Through the two arms of a 2,000 kg jack passes a shaft on which its safety prop swings; the arms are 15 mm thick with 25 mm bores, and their outer faces lie 86 mm either side of the middle. A 140 mm long hub between them brings up to 61 kN, mostly near its ends, and is tied to the shaft by a 5 mm spring pin at the middle. One end takes a standard circlip 1.2 mm thick, the other a 6 mm thick hand lever, and 600 shafts are needed a year for damp garages.

Each arm takes half the push, 30.5 kN, which is 63 MPa of shear in the shaft and about 81 MPa on the arm's bore. Some bending comes on top, so I choose 42CrMo4 and leave the proof to a load test.

The shaft is turned to 24.92 mm and is 184 mm long. From the groove's inner wall to the lever there are 173 mm, 0.5 mm more than the arms need on each side. The groove is 23.9 mm in diameter and 1.3 mm wide, the standard size, and lies outside the arms, where no load passes.

A 5 mm cross hole at the middle takes the pin. The last 6 mm are the lever's seat, welded with preheat for this steel. Both ends have 1 mm chamfers, and zinc keeps rust off.

The part in CadQuery (millimetres):

```python
"""Lock shaft. z = 0 is the end face next to the circlip, whose groove starts at z = 3.7.

The middle between the arms, where the hub is pinned, is at z = 91.5. The lever is welded to the far end.
"""

import cadquery as cq

PLAY = 0.08
SHAFT_D = 25
CLIPS = {16: (15.2, 1), 25: (23.9, 1.2), 30: (28.6, 1.5)}  # DIN 471: groove diameter, ring thickness
SPRING_PIN = (5, 40)
ARM_T = 15
OUTER_X = 78.5
LOCK_CRANK_T = 6


def make_pin(d, length, grooves=()):
    """Chamfered pin from z = 0, with DIN 471 grooves that start at the given heights."""
    pin = cq.Workplane("XY").circle((d - PLAY) / 2).extrude(length).edges("%CIRCLE").chamfer(1)
    for z in grooves:
        groove = (
            cq.Workplane("XY", origin=(0, 0, z))
            .circle(d)
            .circle(CLIPS[d][0] / 2)
            .extrude(CLIPS[d][1] + 0.1)
        )
        pin = pin.cut(groove)
    return pin


CLIP_END = 5
LOCK_HALF = OUTER_X + ARM_T / 2 + 0.5
cross_hole = True

shaft = make_pin(SHAFT_D, CLIP_END + 2 * LOCK_HALF + LOCK_CRANK_T, [CLIP_END - CLIPS[SHAFT_D][1] - 0.1])
if cross_hole:
    shaft = shaft.cut(
        cq.Workplane("YZ", origin=(0, 0, CLIP_END + LOCK_HALF))
        .circle(SPRING_PIN[0] / 2)
        .extrude(SHAFT_D, both=True)
    )

result = shaft
```
